- Hangs a safety laser scanner upside down behind a mobile robot and shelters it from above.
- Datums: the robot's upright rear face, and the floor. The face is flat from 163 to 232 mm up.
- Scanner: 80 × 80 × 95 mm, 0.8 kg, mounting face 225 mm up, centre 55 mm behind the rear face, four M4 on a 60 mm square.
- It scans at 158 mm. Nothing may enter that plane.
- Fastened from inside the robot by M5 screws at 178 and 210 mm up, 36 mm either side of the middle. The lead passes on the middle at 197 mm, in a grommet for an 8 mm hole through robot and bracket.
- Jolts of 5 g on rough screed; dust, splashes.
- 60 a year.

One bend in 3 mm 5052 sheet gives both faces: an upright on the robot and a roof over the scanner. Laser and brake need no tooling for 60 a year.

The roof is 100 × 100 mm. It covers the scanner with 10 mm to spare at each side and 5 mm behind. The upright ends 166 mm above the floor, 8 mm clear of the scan plane.

At 5 g the scanner pulls 39 N, 52 mm from the upright. That is 2 Nm on a section of 150 mm³, or 14 MPa. The thickness is there for knocks and to keep the scan level.

The M5 threads are rivet bushes in the upright, since 3 mm of aluminium holds a thread poorly and the screws come from inside. Their bodies stand 3.8 mm proud, in the 12 mm gap before the scanner. Free corners are rounded to 6 mm for passing legs.

The model, in build123d:

```python
"""Scanner bracket. z is the height above the floor; x runs rearward from the robot's middle, and the rear face lies at x = 395."""

import math
from dataclasses import dataclass
from build123d import *

BELLY_Z = 92
FRAME_TOP = 360
NOSE = [(255, FRAME_TOP), (395, 232), (395, 163), (360, 118), (280, BELLY_Z)]  # slope, front, chin, lower chin; the tail is its mirror image
SKIN_T = 1.5
RAIL_Z = 199
EDGE_LEAD_Y = 128
LEAD_HOLE = 8
SAFETY_X = 450
SAFETY_TOP = 225
SAFETY_SCREW = 30
SAFETY_LEAD_Z = 197
BRACKET_T, BRACKET_W, BRACKET_END, BRACKET_FOOT, BRACKET_SCREW_Y, BRACKET_SCREW_Z = 3, 100, 495, 166, 36, (178, 210)
PITCH = {2.5: 0.45, 3: 0.5, 4: 0.7, 5: 0.8, 6: 1, 8: 1.25, 10: 1}  # M10 is the fine thread
CLEARANCE = {2.5: 2.9, 3: 3.4, 4: 4.5, 5: 5.5, 6: 6.6, 8: 9}
RIVET_BUSH = {4: (5.5, 7, 3.2), 5: (6.5, 8.5, 3.8)}  # threads for sheet: hole, and the body's diameter and height
FLIP = Rot(180, 0, 0)


@dataclass
class Holes:
    """Like holes. Each place lies at a mouth, with its z out of the metal; seat is how deep a screw's head lies."""
    places: list
    d: float
    depth: float
    tap: bool = False
    ream: bool = False
    blind: bool = False
    counterbore: float = 0
    countersink: float = 0
    seat: float = 0

    @property
    def drill_d(self):
        return round(self.d - PITCH[self.d] + 0.001, 2 if self.d < 3 else 1) if self.tap else round(self.d - 0.2 * self.ream, 1)

    @property
    def drill_depth(self):
        return self.depth + self.blind * (round(1.5 * PITCH[self.d] + 0.3, 1) if self.tap else 0.7 * self.ream)

    def section(self):
        r, core = self.d / 2, self.drill_d / 2
        if self.counterbore:
            side = [(self.counterbore / 2, 0.2), (self.counterbore / 2, -self.seat), (r, -self.seat)]
        elif self.countersink:
            side = [(self.countersink / 2 + 0.2, 0.2), (r, r - self.countersink / 2)]
        else:
            side = [(r, 0.2)]
        side.append((r, -self.depth))
        if self.blind and core < r:
            side += [(core, -self.depth), (core, -self.drill_depth)]
        return [(0, 0.2), *side, (0, -self.drill_depth - self.blind * core * math.tan(math.radians(31)))]


def clear(places, m, depth):
    return Holes(places, CLEARANCE[m], depth)


def bushed(places, m, depth):
    return Holes(places, RIVET_BUSH[m][0], depth)


def drill(*patterns):
    """Cuts the holes into the piece that is being built."""
    for holes in patterns:
        bit = Solid.revolve(Face(Wire.make_polygon([(r, 0, z) for r, z in holes.section()])), 360, Axis.Z)
        with Locations(*holes.places):
            add(bit, mode=Mode.SUBTRACT)


def spots(points, z, under=False):
    return [Pos(x, y, z) * Rot(180 * under, 0, 0) for x, y in points]


def corners(x, y):
    return [(x, y), (-x, y), (-x, -y), (x, -y)]


def outline(points, plane=Plane.XZ):
    """A sketch through the corners (u, v). A third number chamfers that corner; a negative one is its radius."""
    with BuildSketch(plane) as sketch:
        Polygon(*[p[:2] for p in points], align=None)
        for u, v, size in [p for p in points if len(p) > 2]:
            corner = sketch.vertices().sort_by_distance((u, v, 0))[0]
            chamfer(corner, size) if size > 0 else fillet(corner, -size)
    return sketch.sketch


def offset_line(points, by):
    """The open line moved to its left."""
    line = [Vector(*p) for p in points]
    lefts = [Vector(0, 0, 1).cross((b - a).normalized()) for a, b in zip(line, line[1:])]
    moved = [p + (a + b) * (by / (1 + a.dot(b))) for p, a, b in zip(line, [lefts[0], *lefts], [*lefts, lefts[-1]])]
    return [(p.X, p.Y) for p in moved]


def bent(points, t, plane=Plane.XZ):
    """Section of a bent sheet that lies left of the line, with inside radii of one thickness."""
    line, other = [Vector(*p) for p in points], offset_line(points, t)
    left = [(b - a).cross(c - b).Z > 0 for a, b, c in zip(line, line[1:], line[2:])]
    this = [points[0], *[(*p, -2 * t if turn else -t) for p, turn in zip(points[1:], left)], points[-1]]
    that = [other[0], *[(*p, -t if turn else -2 * t) for p, turn in zip(other[1:], left)], other[-1]]
    return outline(this + that[::-1], plane)


def facet(index, along, y=0, depth=0):
    """A place on one of the nose's four facets, with z out of the body and x down the facet."""
    a, b = (Vector(x, 0, z) for x, z in NOSE[index:index + 2])
    down = (b - a).normalized()
    return Plane(a + down * along + Vector(0, y, 0), x_dir=down, z_dir=down.cross(Vector(0, 1, 0))).location * Pos(0, 0, -depth)


RAIL_ALONG = NOSE[1][1] - RAIL_Z
BRACKET_SPOTS = [(NOSE[1][1] - z, side * BRACKET_SCREW_Y) for z in BRACKET_SCREW_Z for side in (-1, 1)]
edge_lead_hole, safety_lead_hole = (Holes([facet(1, *spot, SKIN_T) * FLIP], LEAD_HOLE, SKIN_T + BRACKET_T) for spot in ((RAIL_ALONG, EDGE_LEAD_Y), (NOSE[1][1] - SAFETY_LEAD_Z, 0)))
bracket_seats = bushed([facet(1, *spot) * FLIP for spot in BRACKET_SPOTS], 5, BRACKET_T)
safety_holes = clear(spots([(SAFETY_X + x, y) for x, y in corners(SAFETY_SCREW, SAFETY_SCREW)], SAFETY_TOP + BRACKET_T), 4, BRACKET_T)

wall, top = NOSE[1][0], SAFETY_TOP + BRACKET_T
with BuildPart() as bracket:
    extrude(bent([(BRACKET_END, top), (wall, top), (wall, BRACKET_FOOT)], BRACKET_T), BRACKET_W / 2, both=True)
    fillet(bracket.edges().filter_by(Axis.Z).group_by(Axis.X)[-1] + bracket.edges().filter_by(Axis.X).group_by(Axis.Z)[0], 6)
    drill(bracket_seats, safety_holes, safety_lead_hole)

result = bracket.part
```
